Emergency stop buttons sit in the thin plastic front cover of a medical-style cart, one on each flank. People hit them hard, and the cover alone would give way. Design the steel backing behind each button.

Measured from the button's axis and the cover's outer face:
- The cover is 4 mm thick.
- Behind it the button has a round neck of 29 mm; its contact block, 30 x 36 mm, begins 16 mm in.
- The frame's top plate, 4 mm mild steel, has its underside 84 mm above the axis and its edge 14 mm in.
- The cover arrives from the front with button and contacts fitted, 7 mm high, and then drops into place.
- Push: 250 N on the button.
- One design for both flanks; 200 a year.

Between the cover's inner face and the contact block there are 12 mm. An 8 mm plate in the middle leaves 2 mm to each, and its inner face lies against the top plate's edge, where it is welded.

Since the cover comes from the front, the plate is a fork open that way. The slot is 41 mm high: 29 for the neck, 7 for the lift and 2.5 clear at top and bottom.

The outline is 54 mm wide and hangs from the plate. 250 N at 84 mm makes 21 N m at the weld, or 36 MPa in the 54 x 8 section. The 15 mm web behind the slot is the fork's weakest place, with about 38 MPa of bending plus some twist, far below the steel's 235. The top plate is loaded harder: it takes the same 21 N m at only 4 mm thick, about 146 MPa over the fork's 54 mm width, and still holds.

It is a flat laser blank in S235 with no folds, so turning it over makes the other flank's part.

The model, in build123d:

```python
"""Stop fork. z = 0 is the face against the top plate's edge, 14 mm in from the cover's outer face, and z points outward; for the other flank the part is turned over."""

from build123d import *

STOP_Z = 792
TOP_Z = 876
TOP_T = 4
LIFT = 7
FORK, FORK_T, FORK_GAP = (22, 32, 30), 8, 34  # backs the shell round a stop button: ahead of it, behind it, below it
CUT = Mode.SUBTRACT


def fork_plan():
    """About the stop button: x to the rear, y up. It opens to the front, where the shell comes from, and lets it lift."""
    ahead, behind, below = FORK
    with BuildSketch(mode=Mode.PRIVATE) as outline:
        with Locations((-ahead, -below)):
            RectangleRounded(ahead + behind, below + TOP_Z + TOP_T - 0.5 - STOP_Z, 3, align=(Align.MIN, Align.MIN))
        with Locations((FORK_GAP / 2, LIFT / 2)):
            RectangleRounded(2 * (ahead + FORK_GAP), FORK_GAP + LIFT, FORK_GAP / 2, align=(Align.MAX, Align.CENTER), mode=CUT)
    return outline.sketch


with BuildPart() as fork:
    extrude(fork_plan(), amount=FORK_T, dir=(0, 0, 1))

result = fork.part
```
